Both legs of a walking exoskeleton hang from one beam behind the wearer's pelvis, and its width is set there by hand. Please design that beam; 60 a year.

Datum: the beam's middle and its rear face. From each side an arm slides in, 29.9 mm high and 14.9 deep, flush with the rear face. The arms' inner ends move between 2 and 72 from the middle. Each arm has a slot that needs a 5 mm stop pin, 100 from the middle. Each is clamped from above by two M8 levers, 85 and 125 out and 7.5 in front of the rear face.

A 3 mm plate closes the rear with M4 screws at 52, 105 and 134 either side, 20.5 above and below centre, and two cable clips share it at 120, 20.5 below. In front, the back plate is held by four M6 at 34 either side, 20.5 above and below. Each hip drive twists its arm with up to 54 N m. Sweat and wear from sliding are to be expected.

The arms need a straight, close way, so I mill one bar of 6061-T6, 280 x 52 x 22, with a groove 30 high and 15 deep along its rear. That gives each arm 0.1 of play both ways. At full width 68 mm of arm is still inside to take the twist.

The groove leaves 11 mm above and below. That is enough for M8 lever threads through the upper wall, and for the M4 and M6 threads that enter both walls from rear and front. The 7 mm floor holds the two stop pins in reamed holes.

Three pockets in the front face save weight and leave 2.5 mm of floor. They end short of the pins. 6061 is enough, as the section is set by threads rather than by stress. Hard anodising guards the way against wear and sweat. Groove and outline come from one side, the pockets and M6 threads from the other, and the M8 threads from above.

CAD program (CadQuery, mm):

```python
"""Crossbeam, drawn from the hip axis: X along the beam, Y up, Z backward. Its middle is at X = 0, Y = 137 and its rear face at Z = 162."""

import math
import cadquery as cq

PIN_FIT = 0.02
RAIL_X = 137
RAIL_H = 30
RAIL_T = 15
BEAM_HALF = 140
BEAM_H = 52
BEAM_Z = 140
BEAM_BACK = 162
WIDTH_STOP_X, WIDTH_LEVER_XS = 100, (85, 125)
CLIP_X = 120
PITCH = {4: 0.7, 6: 1}
TAP_POINT = 140


def pairs(xs, y):
    return [(x, side * y) for x in xs for side in (1, -1)]


SPINE_BOLTS = [(x, RAIL_X + y) for x, y in pairs((-34, 34), 20.5)]
BEAM_PLATE_BOLTS = [(x, RAIL_X + y) for x, y in pairs((-134, -105, -52, 52, 105, 134), 20.5)]
CLIP_BOLTS = [(side * CLIP_X, BEAM_PLATE_BOLTS[1][1]) for side in (-1, 1)]


def tapped(d, depth):
    """What a blind tapped hole takes away, from its mouth at the origin down along -Z."""
    r, core = d / 2, (d - PITCH[d]) / 2
    drilled = depth + 2 * PITCH[d]
    point = core / math.tan(math.radians(TAP_POINT / 2))
    return (
        cq.Workplane("XZ")
        .polyline([(0, 0), (r, 0), (r, -depth), (core, -depth), (core, -drilled), (0, -drilled - point)])
        .close()
        .revolve(360, (0, 0, 0), (0, 1, 0))
    )


beam = (
    cq.Workplane("XY", origin=(0, RAIL_X, BEAM_Z))
    .box(2 * BEAM_HALF, BEAM_H, BEAM_BACK - BEAM_Z, centered=(True, True, False))
    .edges("|Z")
    .fillet(2)
)
rail = cq.Workplane("XY", origin=(0, RAIL_X, BEAM_BACK - RAIL_T)).box(
    2 * BEAM_HALF, RAIL_H, RAIL_T, centered=(True, True, False)
)
beam = beam.cut(rail)

for x0, x1 in ((-92, -46), (-24, 24), (46, 92)):  # for lightness
    pocket = (
        cq.Workplane("XY", origin=((x0 + x1) / 2, RAIL_X, BEAM_Z))
        .box(x1 - x0, 2 * 13, BEAM_BACK - RAIL_T - 2.5 - BEAM_Z, centered=(True, True, False))
        .edges("|Z")
        .fillet(7)
    )
    beam = beam.cut(pocket)

plate_tap = tapped(4, 9).val()
spine_tap = tapped(6, 14).rotate((0, 0, 0), (1, 0, 0), 180).val()
beam = beam.cut(
    cq.Workplane("XY", origin=(0, 0, BEAM_BACK))
    .pushPoints(BEAM_PLATE_BOLTS + CLIP_BOLTS)
    .eachpoint(lambda loc: plate_tap.moved(loc), True)
).cut(
    cq.Workplane("XY", origin=(0, 0, BEAM_Z))
    .pushPoints(SPINE_BOLTS)
    .eachpoint(lambda loc: spine_tap.moved(loc), True)
)

# width pins, reamed through to the rail
beam = (
    beam.faces("<Z")
    .workplane(origin=(0, RAIL_X, BEAM_Z))
    .pushPoints([(side * WIDTH_STOP_X, 0) for side in (-1, 1)])
    .cskHole(5 - PIN_FIT, 5.6, 90)
)

# width levers, through the upper wall
beam = (
    beam.faces(">Y")
    .workplane(origin=(0, RAIL_X + BEAM_H / 2, BEAM_BACK - RAIL_T / 2))
    .pushPoints([(side * x, 0) for x in WIDTH_LEVER_XS for side in (1, -1)])
    .hole(8, (BEAM_H - RAIL_H) / 2)
)

result = beam
```
